A needle on the side of an air gripper sets its closing speed. This part holds and guides the needle and seals the hole it sits in. Air up to 0.6 MPa; one per gripper, 6,000 a year.

Depths from the body's side face:
- The hole is 6.3 mm across to 1.3 mm, then M6 × 0.5 to 4.85 mm, with its floor at 5.6 mm.
- Air enters through a 2 mm cross hole centred at 4.6 mm. It must not be shut off.
- The needle has an M2.5 × 0.35 thread and a collar 3.45 mm across and 2.3 mm long, with an O-ring of 0.8 mm cord in a 2.2 mm groove. When shut, the collar lies from 1.75 to 4.05 mm.
- The needle moves 1.75 mm outward from there and must then stop; users must not be able to screw it out.
- A lock nut, 5 mm across flats, tightens against the outside.

One turned bush can guide, seal and trap the needle. The bore is 3.5 mm across and runs 4.4 mm deep, so the collar's O-ring has 0.65 mm of room and is squeezed 19%. The head, 2.5 mm thick, carries the M2.5 × 0.35 thread. The collar can't pass it: after 1.75 mm it meets the head's underside, and the needle stays in.

The shank stops at 4.4 mm, which leaves 1.2 mm of the cross hole open. Under the head a neck 4.7 mm across and 1.3 mm long takes an O-ring of 1 mm cord, squeezed 20% in the 6.3 mm hole. The wall is thinnest there, at 0.6 mm, so the housing must be tightened lightly; air adds only 19 N over 7.7 mm², or 2.5 MPa.

Brass C360 cuts clean fine threads. It is turned from 8 mm bar, with a hexagon 7 mm across flats milled on the head, and nickel plated.

CAD program (CadQuery, mm):

```python
"""Throttle housing. Its head bears on z = 0."""

import math
import cadquery as cq

lead_in = 0.3
throttle_d = 6
gland_deep = 1.3
housing_af, housing_bar, housing_head, housing_deep, housing_neck_d, housing_bore, housing_lead = 7, 8, 2.5, 4.4, 4.7, 3.5, 0.35
needle_d = 2.5

hexagon = cq.Workplane("XY").polygon(6, housing_af / math.cos(math.pi / 6)).extrude(housing_head)

housing = (
    cq.Workplane("XY")
    .circle(housing_bar / 2)
    .extrude(housing_head)
    .faces(">Z")
    .edges()
    .chamfer(lead_in)
    .intersect(hexagon)
    .faces("<Z")
    .workplane()
    .circle(housing_neck_d / 2)
    .extrude(gland_deep)
    .faces("<Z")
    .workplane()
    .circle(throttle_d / 2)
    .extrude(housing_deep - gland_deep)
    .faces("<Z")
    .edges()
    .chamfer(housing_lead)
    .faces("<Z")
    .workplane()
    .cboreHole(needle_d, housing_bore, housing_deep)
    .faces("<Z")
    .edges(cq.selectors.RadiusNthSelector(0))
    .chamfer(lead_in)
)

result = housing
```
